Needed: five spindle shafts a year for making and using tools 50 µm thick. The shaft stands upright, turns at 6,000 rpm and carries spark current at 100 V.

Heights are from its lower end.
- It slides on oiled ceramic pads that touch a 6 mm circle, at heights 28 to 36 and 74 to 82. Its roundness sets the tool's error; about 2 µm is allowed.
- A pulley with a 6.02 mm bore sits at 52 to 64, held by a set screw.
- A magnet above draws the shaft up against a flat ceramic pad at height 96. Drag there must be small.
- A graphite brush 4 mm wide rubs at height 88.
- A screw-in collet enters from below: a 20° cone, 4.4 mm at the mouth and 4 mm long, then an M3 tail reaching 11 mm deep. The user must be able to hold the shaft while tightening it.

Wear, roundness and the magnet choose the steel: 420 stainless hardens, resists the damp and is magnetic, whereas 304 would neither harden this way nor be drawn up. The shaft is turned soft, hardened on journals and dome, then ground.

It is a plain 6 mm cylinder, 96 mm long. With no shoulders, the grinding wheel passes along both journals and the brush's band, and the pulley slides on from one end. The collet's cone is ground in the same holding as the outside, so the two share an axis.

The upper end is domed by 1 mm, a radius of 5 mm. It touches the pad at a point on the axis, where the sliding speed is nearly nil.

The M3 thread runs 12.5 mm deep, 1.5 mm past the collet's tail, so the cone seats before the thread ends. A 1.6 mm cross hole at height 19, between thread and lower pads, takes a pin to hold the shaft.

CAD program (CadQuery, mm):

```python
"""Mandrel."""

import math

import cadquery as cq

PITCH = {2: 0.4, 2.5: 0.45, 3: 0.5, 4: 0.7, 5: 0.8, 6: 1, 8: 1.25, 12: 1.75}
TAP_DRILL = {2: 1.6, 2.5: 2.05, 3: 2.5, 4: 3.3, 5: 4.2, 6: 5, 8: 6.8, 12: 10.2}
MANDREL_D = 6
MANDREL_Z = -25
DOME_H = 1
TOMMY_D = 1.6
TOMMY_Z = 19
VEE_H = 72
CERAMIC_T = 1
MANDREL_L = VEE_H - CERAMIC_T - MANDREL_Z
CHUCK_STUD = 11
CONE_D = (4.4, 3)
CONE_L = 4
CHUCK_THREAD = CHUCK_STUD + 1.5
THREAD = 3

r = MANDREL_D / 2
dome_r = (r**2 + DOME_H**2) / (2 * DOME_H)
drill_r = TAP_DRILL[THREAD] / 2
drill_depth = CHUCK_THREAD + 3 * PITCH[THREAD]

# half section: tapped hole and cone, then the outside up to the dome
body = (
    cq.Workplane("XZ")
    .moveTo(0, drill_depth)
    .lineTo(drill_r, drill_depth)
    .lineTo(drill_r, CHUCK_THREAD)
    .lineTo(THREAD / 2, CHUCK_THREAD)
    .lineTo(CONE_D[1] / 2, CONE_L)
    .lineTo(CONE_D[0] / 2, 0)
    .lineTo(r, 0)
    .lineTo(r, MANDREL_L - DOME_H)
    .threePointArc(
        (r / 2, MANDREL_L - dome_r + math.sqrt(dome_r**2 - (r / 2) ** 2)),
        (0, MANDREL_L),
    )
    .close()
    .revolve(360, (0, 0, 0), (0, 1, 0))
)

# a pin holds it while the collet is tightened
tommy = (
    cq.Workplane("XZ")
    .center(0, TOMMY_Z)
    .circle(TOMMY_D / 2)
    .extrude(MANDREL_D, both=True)
)

result = body.cut(tommy)
```
